This part is the face of a robotic mower's sensor head. The datum is the middle of the lid's front wall at its foot, where the lid's shelf runs forward under this part; sizes run forward, left and up in mm. The sensor modules end 24 forward, under 3 mm of foam to be pressed to 2. Round barrels stand out from them: LiDAR at 8, 34 and 59 left, 37 up, radii 6, 10 and 6; a 140° camera at 36 right, 42 up, radius 6, its lens 30.6 forward. A 10 by 7 lamp guide sits at 76 right, 44.5 up. Foam of 1.5 on the lid's wall is to be pressed to 1. Screw bosses end 15 forward, 118 to each side, 8.5 up; two more holes lie in the lid's top, 9 behind, 130 to each side, 55 up. The deck's edge above is 44.5 forward and 61 up. Sun, rain and hose jets. 60,000 a year.

The hood must look good in the sun and hold five optical openings in one piece, so it is an ASA moulding with a 2.6 mm wall. It leaves its mould forward, the way all lens bores and screw wells point; only the holes in the two top tabs need a slide.

I don't seal on the barrels, because that would push the optics out of line. Each opening has a collar that reaches back to 2 mm from the modules' faces and presses the foam there, while the bore passes the barrel with about half a millimetre of play.

The camera looks out through a funnel. At the hood's face, 7 mm ahead of the lens, it is about 54 mm wide, which frees 75° to each side where 70 is needed.

Two screws from the front, in sunk wells, pull the hood onto both foams. A bonded seal, 7 across and 1 thick, lies under each head, because the screw's hole leads into the room that the foams keep dry. The tabs are screwed to the lid's top and hold the upper edge, where the deck hides them.

The part in CadQuery (millimetres):

```python
"""Sensor hood. x runs forward, y left and z up; the brief's datum lies at x = 345, y = 0, z = 205."""

import math
import cadquery as cq

WALL = 3
DRAFT = 1
FINE = 0.6
ST35_CLEAR = 3.9  # the clearance hole of a 3.5 mm thread-forming screw
TUB_Y = 148
TUB_R = 62
LID_Z = 164.4
LID_TOP = 260
LID_RIM = 265.8
CHIN_Z = 205
HEAD_NOSE, HEAD_LEAN, VISOR_X, VISOR_Z = 388.5, 0.14, 389, 257
HOOD_BACK, HOOD_WALL = 346, 2.6
HOOD_SCREW, HOOD_BOSS, HOOD_TAB = (118, 213.5), 360, (336, 130)  # from the front, as y and z, and its boss's end; from above, under the deck, as x and y
LENSES = [(8, 6), (34, 10), (59, 6)]  # the LiDAR's, as y and radius
LENS_Z, CAMERA, LAMP, LAMP_SIZE = 242, (-36, 247), (-76, 249.5), (10, 7)
COLLAR_X = 371
LENS_PLAY = 0.6
CAMERA_R = 6
COLLAR_WALL = 2.4
LENS_LEAD = 0.3


def lean(depth, degrees=DRAFT):
    return abs(depth) * math.tan(math.radians(degrees))


def rect(x0, x1, y0, y1, front=0, rear=None):
    """Corners (x, y, radius) of a rectangle, rounded by front at x1 and by rear at x0."""
    rear = front if rear is None else rear
    return [(x0, y0, rear), (x1, y0, front), (x1, y1, front), (x0, y1, rear)]


def around(centre, size, radius=0):
    return rect(centre[0] - size[0] / 2, centre[0] + size[0] / 2, centre[1] - size[1] / 2, centre[1] + size[1] / 2, radius)


def sides(corners, z=0, grow=0):
    """The lines and arcs of a rectangle with corners (x, y, radius) at height z, moved outward by grow."""
    points, ends, edges = [cq.Vector(c[0], c[1], z) for c in corners], [], []
    for k, (point, corner) in enumerate(zip(points, corners)):
        come = (point - points[k - 1]).normalized()
        go = (points[(k + 1) % len(points)] - point).normalized()
        point = point + (come - go) * grow
        radius = max(corner[2] + grow, 0.3) if corner[2] else 0
        crest = radius * (1 - math.sqrt(0.5))
        ends.append((point - come * radius, point + (go - come) * crest, point + go * radius, radius))
    for here, there in zip(ends, ends[1:] + ends[:1]):
        if here[3]:
            edges.append(cq.Edge.makeThreePointArc(*here[:3]))
        edges.append(cq.Edge.makeLine(here[2], there[0]))
    return edges


def band(a, b):
    """The face between two sides: a plane, a cone, or else a ruled face."""
    if a.geomType() == "LINE":
        return cq.Face.makeFromWires(cq.Wire.makePolygon([a.startPoint(), a.endPoint(), b.endPoint(), b.startPoint()], close=True))
    low, high = a.arcCenter(), b.arcCenter()
    if (low - high).cross(cq.Vector(0, 0, 1)).Length < 1e-7:
        profile = cq.Wire.makePolygon([a.startPoint(), b.startPoint(), high, low], close=True)
        wedge = cq.Solid.revolve(profile, [], 90, low, low + cq.Vector(0, 0, 1))
        return cq.Workplane(obj=wedge).faces("%CONE or %CYLINDER").val()
    return cq.Face.makeRuledSurface(a, b)


def stack(*levels, plane="XY"):
    """A solid through outlines, each given as (corners, height) or (corners, height, grow)."""
    rims = [sides(*level) for level in levels]
    walls = [band(a, b) for lower, upper in zip(rims, rims[1:]) for a, b in zip(lower, upper)]
    ends = [cq.Face.makeFromWires(cq.Wire.assembleEdges(rim)) for rim in (rims[0], rims[-1])]
    solid = cq.Solid.makeSolid(cq.Shell.makeShell([ends[0], *walls, ends[1]]))
    return cq.Workplane(obj=solid.moved(cq.Location(cq.Plane.named(plane))))


def turned(y, z, *profile):
    """A profile of (x, radius), turned about the line along x through (y, z)."""
    points = [(profile[0][0], 0), *profile, (profile[-1][0], 0)]
    return cq.Workplane("XY", origin=(0, y, z)).polyline(points).close().revolve(360, (0, 0, 0), (1, 0, 0))


def across(points):
    """An outline in x and z, drawn along y over the whole width."""
    return cq.Workplane("XZ").polyline(points).close().extrude(200, both=True)


def hood_face(z):
    return HEAD_NOSE - HEAD_LEAN * (z - CHIN_Z)


def head_line(z, front):
    """The hood's outline at height z."""
    half = TUB_Y - lean(z - LID_Z, 1.3)
    return rect(200, front, -half, half, TUB_R, 0)


def hood_zone(wall=0):
    """Ahead of the lid's front wall, above its shelf; the hood leaves its mould along x."""
    back, low = HOOD_BACK - 3 * wall, CHIN_Z + 0.3 + wall
    high = LID_TOP - 0.3 - wall if wall else LID_RIM
    return across([(back, low), (420, low + lean(74)), (420, high - lean(74)), (back, high)])


def hood_body(wall=0):
    visor = head_line(LID_RIM, VISOR_X)
    slope = wall * 0.4
    return stack(
        (head_line(CHIN_Z - 1, hood_face(CHIN_Z - 1)), CHIN_Z - 1, -wall),
        (head_line(VISOR_Z, hood_face(VISOR_Z)), VISOR_Z + slope, -wall),
        (visor, LID_RIM - 1 + slope, -wall),
        (visor, 270, -wall),
    )


def camera_funnel(grow=0):
    y, z = CAMERA
    return stack(
        (rect(y - 12, y + 12, z - 8, z + 7.2, 1.5), hood_face(z) - 8 - grow, grow),
        (rect(y - 36, y + 36, z - 19, z + 8.6, 1.5), hood_face(z) + 5, grow),
        plane="YZ",
    )


def lens_places():
    """Each round lens, as y, z and its barrel's radius."""
    return [*[(y, LENS_Z, r) for y, r in LENSES], (*CAMERA, CAMERA_R)]


def lens_bores():
    """The holes for the barrels and the lamp's guide, each with its lead-in."""
    steps = [(COLLAR_X - 0.1, LENS_PLAY + LENS_LEAD), (COLLAR_X + 0.9, LENS_PLAY), (386, LENS_PLAY - lean(386 - COLLAR_X, FINE))]
    bores = [turned(y, z, *[(x, r + play) for x, play in steps]) for y, z, r in lens_places()]
    return [*bores, stack(*[(around(LAMP, LAMP_SIZE, 1), x, play) for x, play in steps], plane="YZ")]


def lens_collars():
    """They reach back from the hood's wall to the gasket on the modules' faces."""
    steps = [(COLLAR_X, LENS_PLAY + COLLAR_WALL), (390, LENS_PLAY + COLLAR_WALL + lean(390 - COLLAR_X, FINE))]
    collars = [turned(y, z, *[(x, r + grow) for x, grow in steps]) for y, z, r in lens_places()]
    lamp = around((LAMP[0], LAMP[1] - 0.4), (LAMP_SIZE[0], LAMP_SIZE[1] - 0.8), 1)  # thinner on top, to leave room for steel under the roof
    collars.append(stack(*[(lamp, x, grow) for x, grow in steps], plane="YZ"))
    return [collar.intersect(hood_body(1.6)) for collar in collars]


def hood_wells():
    """Sunk seats for the two screws that draw the hood onto its gaskets."""
    (y, z), start = HOOD_SCREW, HOOD_BOSS + WALL
    return [turned(side * y, z, (start, 4.1), (395, 4.1 + lean(395 - start, FINE))) for side in (1, -1)]


def hood_seat():
    """The left one of the two screws' bosses."""
    y, z = HOOD_SCREW
    low, high = CHIN_Z + 2.2, z + 6.2
    corners = [(y - 6.2, low, 0), (y + 6.2, low, 0), (y + 6.2, high, 6), (y - 6.2, high, 6)]
    seat = stack((corners, HOOD_BOSS), (corners, 395, lean(395 - HOOD_BOSS, FINE)), plane="YZ")
    return seat.intersect(hood_body(1))


def hood_tab():
    """The left one of two tabs that lie on the lid."""
    (x, y), top = HOOD_TAB, LID_TOP + HOOD_WALL
    side = across([(x - 6, LID_TOP), (HOOD_BACK, LID_TOP), (HOOD_BACK, LID_TOP - 1.5), (370, LID_TOP - 1.5), (370, top + 0.4), (HOOD_BACK, top), (x - 6, top)])
    plan = (
        cq.Workplane("XY", origin=(0, 0, 250))
        .polyline([(x - 5, y - 4.8), (370, y - 5.5), (370, y + 5.5), (x - 5, y + 4.8)])
        .close()
        .extrude(20)
        .edges("|Z")
        .edges("<X")
        .fillet(4.5)
    )
    return plan.intersect(side).intersect(hood_body(1))


def make_sensor_hood():
    hood = hood_body().intersect(hood_zone())
    hood = hood.cut(hood_body(HOOD_WALL).intersect(hood_zone(HOOD_WALL)))
    roof = across([(330, LID_TOP - 0.5), (420, LID_TOP + 0.5), (420, 275), (330, 275)])
    hood = hood.cut(hood_body(HOOD_WALL).intersect(roof))
    hood = hood.union(camera_funnel(HOOD_WALL + 0.2).intersect(hood_body(1)))

    seat, tab = hood_seat(), hood_tab()
    for part in [seat, seat.mirror("XZ"), tab, tab.mirror("XZ"), *lens_collars()]:
        hood = hood.union(part)

    # round the LiDAR's lenses
    field = (
        cq.Workplane("YZ", origin=(375, 34, 241.5))
        .rect(70, 27)
        .extrude(17)
        .edges("|X")
        .fillet(2)
        .cut(hood_body().translate((-0.8, 0, 0)))
    )
    for part in [camera_funnel(), field, *lens_bores(), *hood_wells()]:
        hood = hood.cut(part)

    y, z = HOOD_SCREW
    hood = hood.cut(
        cq.Workplane("YZ", origin=(HOOD_BOSS, 0, 0))
        .pushPoints([(y, z), (-y, z)])
        .circle(ST35_CLEAR / 2)
        .extrude(WALL)
    )
    x, y = HOOD_TAB
    hood = hood.cut(
        cq.Workplane("XY", origin=(0, 0, LID_TOP))
        .pushPoints([(x, y), (x, -y)])
        .circle((ST35_CLEAR + 0.3) / 2)
        .extrude(HOOD_WALL)
    )

    # grille under the visor
    start = hood_face(VISOR_Z) + 3.6
    return hood.cut(
        cq.Workplane("YZ", origin=(start, 0, VISOR_Z + 4.5))
        .rarray(5, 1, 31, 1)
        .rect(2, 2.2)
        .extrude(395 - start)
    )


result = make_sensor_hood()
```
